- Front guide head of a metal band saw: holds the rollers that keep the blade upright, and leads coolant onto it.
- Datum: the middle of the 19 × 0.8 mm band, at the side rollers. Lengths run away from the cut.
- Side rollers: on two 10 mm pins, 11.41 mm either side of the band's plane, with 16 mm collars below and M10 × 1 nuts above. Collars seat 11 mm up.
- Back roller: 22 × 7 mm on an 8 × 24 mm cross pin, at 23 mm, 20.56 up.
- Support bar: upright face at 43 mm, M8 thread 44 up. The same screw clamps an 8 mm coolant post whose rear face is at 29 mm.
- Blade guard: two M4 screws in a side face 12 mm from the band's plane, at 15 mm, 23 up, and 33 mm, 17 up.
- Coolant pipe, 6 mm: ends at −10 mm, 31 up, where it leans 25.5° from upright and points down toward the cut.
- Feed force 250 N on the back roller; 1,500 a year.

Everything here is located from the band, so one iron casting holds all three roller pins and is bored to position. It is sand-cast, parted in the band's plane; underside, top, nose and ear are milled.

The body is 18 mm thick, which gives the side rollers' pins a long bore. Round those pins it widens to 23 mm each side, so that collars and nuts seat fully. Behind them it is only 24 mm wide, which is also the cross pin's length.

The back roller turns in a slot 7.2 mm wide, which leaves 8.4 mm of iron on each side to hold its pin. Set 20.56 mm up, the roller clears the band's back by 0.06 mm. The guard's M4 threads use the same 8.4 mm.

An ear 14 mm thick rises to the M8 screw. With a single screw, the head can be turned until its rollers stand square to the band.

Toward the cut, a nose carries an 8 mm hole under the coolant pipe, so coolant falls on the band just beside the work.

The part in FreeCAD (millimetres):

```python
"""Sliding head."""

import FreeCAD as App
import Part
from FreeCAD import Vector

X, Y, Z = Vector(1, 0, 0), Vector(0, 1, 0), Vector(0, 0, 1)
SIDES = (-1, 1)


def about(size, middle=0):
    return middle - size / 2, middle + size / 2


CLEAR = {3: 3.4, 4: 4.5, 5: 5.5, 6: 6.6, 8: 9, 10: 11, 12: 12.5, 16: 16.5}
BEARING = {608: (8, 12.5, 22, 7), 6005: (25, 32, 47, 12), 6006: (30, 38.2, 55, 13), 6203: (17, 24.4, 40, 12)}  # bore, inner ring, outside, width
TIGHT = 0.012
BLADE_W = 19
BLADE_T = 0.8
ROLLER_Y = 11 + BLADE_T / 2 + 0.0125
BACK_ROLLER = (23, 0, BLADE_W / 2 + 11.06)
HEAD_Z = (11, 29)
HEAD_HALF = 12
HEAD_NOSE = -24
HEAD_EAR = (29, 43)
HEAD_BOLT_Z = 44
HEAD_BOSS = (10, 23)
ROLLER_SLOT = (7.2, 22)
GUARD_SCREWS = [(15, 23), (33, 17)]
COOLANT_X, COOLANT_D = -13, 8  # the hole in the sliding head that leads the coolant onto the blade


def prism(points, way):
    """Extrudes the polygon through points along way."""
    return Part.Face(Part.makePolygon(points + points[:1])).extrude(way)


def slot(start, end, width, z, depth):
    """An upright slot between two arc centres on the x axis."""
    r = width / 2
    a, b = Vector(start, -r, z), Vector(end, -r, z)
    c, d = Vector(end, r, z), Vector(start, r, z)
    wire = Part.Wire([
        Part.LineSegment(a, b).toShape(),
        Part.Arc(b, Vector(end + r, 0, z), c).toShape(),
        Part.LineSegment(c, d).toShape(),
        Part.Arc(d, Vector(start - r, 0, z), a).toShape(),
    ])
    return Part.Face(wire).extrude(Z * depth)


def holes(diameter, places, way, depth):
    return [Part.makeCylinder(diameter / 2, depth, Vector(*place), way) for place in places]


def head_body():
    (low, high), (front, back), top = HEAD_Z, HEAD_EAR, HEAD_BOLT_Z + 14
    shoulder = top - 0.4

    ear = prism([
        Vector(front, -HEAD_HALF, low),
        Vector(front, HEAD_HALF, low),
        Vector(front, HEAD_HALF, shoulder),
        Vector(front, 0, top),
        Vector(front, -HEAD_HALF, shoulder),
    ], X * (back - front))
    ear = ear.makeFillet(11, [e for e in ear.Edges if abs(e.CenterOfMass.z - shoulder) < 0.01])

    arm = Part.makeBox(front, 2 * HEAD_HALF, high - low, Vector(0, -HEAD_HALF, low))
    nose = Part.makeBox(-HEAD_NOSE, 16, high - low, Vector(HEAD_NOSE, -8, low))

    corners = []
    for a in SIDES:
        corners += [
            Vector(a * (HEAD_BOSS[0] - 0.5), -a * HEAD_BOSS[1], low),
            Vector(a * HEAD_BOSS[0], 0, low),
            Vector(a * (HEAD_BOSS[0] - 0.5), a * HEAD_BOSS[1], low),
        ]
    boss = prism(corners, Z * (high - low))
    boss = boss.makeFillet(5, [
        e for e in boss.Edges
        if abs(e.CenterOfMass.x) > 1 and abs(e.CenterOfMass.y) > HEAD_BOSS[1] - 1
    ])

    return ear.multiFuse([arm, nose, boss]).removeSplitter()


def guide_head():
    (width, depth), (low, high), (front, back) = ROLLER_SLOT, HEAD_Z, HEAD_EAR
    start, end = about(BEARING[608][2] + 1, BACK_ROLLER[0])
    cuts = [slot(start, end, width, low, depth)]
    cuts += holes(8 - TIGHT, [Vector(*BACK_ROLLER) - Y * HEAD_HALF], Y, 2 * HEAD_HALF)
    cuts += holes(10, [(0, b * ROLLER_Y, low) for b in SIDES], Z, high - low)
    cuts += holes(CLEAR[8], [(front, 0, HEAD_BOLT_Z)], X, back - front)
    body = head_body()
    for tool in cuts:
        body = body.cut(tool)
    return body


head = guide_head()
for tool in holes(4, [(x, HEAD_HALF, z) for x, z in GUARD_SCREWS], Y * -1, HEAD_HALF):
    head = head.cut(tool)
for tool in holes(COOLANT_D, [(COOLANT_X, 0, HEAD_Z[0])], Z, HEAD_Z[1] - HEAD_Z[0]):
    head = head.cut(tool)

result = head.removeSplitter()
Part.show(result)
```
